This is the floor of a racing quadcopter frame; 5,000 a year. Datum: frame centre, all sizes in mm.

- Four arms lie on it, leaving at 35 degrees to the cross axis. Their M3 screws come from below at (±10, ±35.5) and (±18.5, ±26.5), x across, y along.
- M3 posts stand 69.3 ahead at ±15.25 and 86.3 behind at ±9.5, with guards underneath.
- Boards use 30.5 (M3) and 20 (M2) squares, at the centre and 61 behind it.
- A strap passes through two slots, 9 along by 2 across, at ±6.2 beside the centre.
- Two upright camera plates, up to 2.65 thick and centred at ±10.85, each drop a tab 2.3 deep from 74.7 to 80 ahead.

Each arm brings 20 N of lift, 109 outside its clamp. In assembly the plate is lowered over standing screws. Keep it light. Inside corners need 0.8 radius. The shop is not yet released for carbon-fibre sheet; first sets are for fit checks and never fly.

Each arm root brings 20 × 109 = 2,180 N mm, which asks for stiff, strong sheet: the flight plate is 2.5 mm carbon-epoxy. The fit-check sets are phenolic laminate, which the shop can cut now. Both are drilled and routed.

The outline, about 176 by 48 mm, is widest under the arm roots and draws in between the groups of holes. Windows take out laminate that carries no screw.

The twelve M3 screw holes are 3.2 mm and open to 3.8 mm underneath, so the plate finds the standing screws by itself. Board holes are plain.

A 2.65 mm camera plate needs room, so its slot is 2.7 mm wide. It is 5.4 mm long, 0.1 mm more than the tab. A cutter leaves round corners where the tab is square, so each corner is relieved at 0.8 mm radius. The outline and the mouths of these camera slots are chamfered 0.3 mm. The strap's two slots are cut afterwards and keep sharp edges, which would fray the strap: they must be chamfered 0.3 mm on both faces too.

The part in CadQuery (millimetres):

```python
"""Bottom plate. The nose points to -y and +x is the craft's left side; the underside lies at z = 0."""

import math
import cadquery as cq

PLATE_T = 2.5  # nominal, for this plate and the camera's side plates
EDGE = 0.3  # chamfer on both faces of every outline
CORNER_R = 0.8  # least inside radius
M3_CLEAR = 3.2
M2_CLEAR = 2.2
MOUTH_D = M3_CLEAR + 2 * EDGE  # lead-in where a plate drops over a screw
POST = (10, 35.5)  # inner arm screw
NUT = (18.5, 26.5)  # outer arm screw
NOSE = (15.25, -69.3)
TAIL = (9.5, 86.3)
STACK_M3, STACK_M2 = 30.5, 20  # the two standard FPV board squares
BAY_Y = 61  # middle of the video transmitter's bay
BOTTOM = [(0, -83.4, 20), (5, -82.8, 4), (7.1, -81.8, 1.5), (9.7, -85.3, 2), (17.5, -80, 14), (19.3, -68, 2), (15.8, -64.6, 3), (17, -40.5, 4),
          (23.6, -31.5, 4), (23.8, -24.4, 1.5), (19, -16.5, 4), (19, -11.5, 2), (17, -9.3, 2), (17, 9.3, 2), (19, 11.5, 2), (19, 16.5, 4),
          (23.8, 24.4, 1.5), (23.6, 31.5, 4), (18.4, 39, 3), (18.4, 47.3, 2.5), (12.4, 53, 3), (11.7, 69, 2), (19.1, 75.3, 2), (17, 79.8, 2.5),
          (13.5, 81.5, 2), (12.9, 89.3, 3), (8, 91.7, 2), (3.5, 88.7, 4), (0, 88.2, 10)]
BOTTOM_SIDE_WINDOWS = [
    [(1.3, -78.3, 1), (4.6, -78, 1.5), (9.3, -68.9, 0.8), (1.6, -69.8, 1)],
    [(1.7, -66.7, 1), (10.2, -62.7, 1.2), (10.9, -50.5, 0.8), (2.1, -57, 1.5)],
    [(1.7, -50.7, 0.8), (9.4, -45.7, 1), (4.3, -38.3, 1), (1.8, -39.8, 1)],
    [(1.3, 41, 0.8), (5, 43, 1.5), (6.6, 57.3, 1), (1.8, 55.8, 1)],
    [(1.8, 58.7, 0.8), (6.3, 60.3, 1), (5.6, 68.7, 1), (2, 67.3, 1)]]
BOTTOM_FAN_WINDOW = [(1.4, 11.3, 1.5), (4.6, 9, 1.2), (9.8, 19.5, 1.5), (5.6, 23.8, 1.5), (3, 22.2, 1.5)]  # under the stack, four times
BOTTOM_MIDDLE_WINDOWS = [
    [(0, -8.3, 1.5), (3, -6, 1.5), (3, 6, 1.5), (0, 8.3, 1.5)],
    [(0, 69.2, 3), (5.6, 71.5, 1.5), (4.5, 82.3, 1.5), (0, 83.5, 4)]]
STRAP_X, STRAP_L, STRAP_W = 6.2, 9, 2
CAMERA_GAP = 19.2  # takes a 19 mm micro camera
SIDE_X = (CAMERA_GAP + PLATE_T) / 2
FOOT_TAB = (-80, -74.7)  # drops into a slot of the bottom plate
TAB_PLAY = 0.1  # along the slots
SLOT_W = PLATE_T + 0.2  # takes the thickest sheet


def pair(place):
    """A place on the left side and its twin on the right."""
    return [place, (-place[0], place[1])]


def four(place):
    """A place at the rear left and its three mirror images."""
    return pair(place) + pair((place[0], -place[1]))


def whole(half):
    """The corners of a half outline, and back along the other side."""
    return half + [(-x, y, r) for x, y, r in reversed(half) if x]


def from_below(places):
    """Places on a plate's underside, in the YX plane, for holes that start there."""
    return [(y, x) for x, y in places]


def contour(corners):
    """A closed wire through corners (x, y, radius): straight lines, and an arc in each corner."""
    spots = [cq.Vector(x, y) for x, y, _ in corners]
    turns = []
    for k, (_, _, radius) in enumerate(corners):
        back, ahead = (spots[k - 1] - spots[k]).normalized(), (spots[(k + 1) % len(spots)] - spots[k]).normalized()
        half_angle = back.getAngle(ahead) / 2
        leg = radius / math.tan(half_angle)
        middle = spots[k] + (back + ahead).normalized() * (radius / math.sin(half_angle) - radius)
        turns.append((spots[k] + back * leg, middle, spots[k] + ahead * leg))
    wire = cq.Workplane("XY").moveTo(turns[-1][2].x, turns[-1][2].y)
    for start, middle, end in turns:
        wire = wire.lineTo(start.x, start.y).threePointArc((middle.x, middle.y), (end.x, end.y))
    return wire.close()


plate = contour(whole(BOTTOM)).extrude(PLATE_T)

# slots for the side plates' tabs, with relieved corners and chamfered mouths
length = FOOT_TAB[1] - FOOT_TAB[0] + TAB_PLAY
w, h, r = SLOT_W / 2, length / 2, CORNER_R
slot = (
    cq.Workplane("XY")
    .moveTo(-w, -h)
    .lineTo(w, -h)
    .threePointArc((w + r, -h + r), (w, -h + 2 * r))
    .lineTo(w, h - 2 * r)
    .threePointArc((w + r, h - r), (w, h))
    .lineTo(-w, h)
    .threePointArc((-w - r, h - r), (-w, h - 2 * r))
    .lineTo(-w, -h + 2 * r)
    .threePointArc((-w - r, -h + r), (-w, -h))
    .close()
    .extrude(PLATE_T)
)
for x, y in pair((SIDE_X, sum(FOOT_TAB) / 2)):
    plate = plate.cut(slot.translate((x, y, 0)))
plate = plate.faces("|Z").edges().chamfer(EDGE)

windows = contour(BOTTOM_FAN_WINDOW).extrude(PLATE_T).mirror("XZ", union=True)
for window in BOTTOM_SIDE_WINDOWS:
    windows = windows.union(contour(window).extrude(PLATE_T))
windows = windows.union(cq.Workplane("XY").center(STRAP_X, 0).slot2D(STRAP_L, STRAP_W, 90).extrude(PLATE_T))
windows = windows.mirror("YZ", union=True)
plate = plate.cut(windows)
for window in BOTTOM_MIDDLE_WINDOWS:
    plate = plate.cut(contour(whole(window)).extrude(PLATE_T))

plate = (
    plate.copyWorkplane(cq.Workplane("YX"))
    .pushPoints(from_below(four(POST) + four(NUT) + pair(NOSE) + pair(TAIL)))
    .cskHole(M3_CLEAR, MOUTH_D, 90)
)
for y in (0, BAY_Y):
    plate = (
        plate.copyWorkplane(cq.Workplane("XY", origin=(0, y, PLATE_T)))
        .rarray(STACK_M3, STACK_M3, 2, 2)
        .hole(M3_CLEAR)
        .rarray(STACK_M2, STACK_M2, 2, 2)
        .hole(M2_CLEAR)
    )

result = plate
```
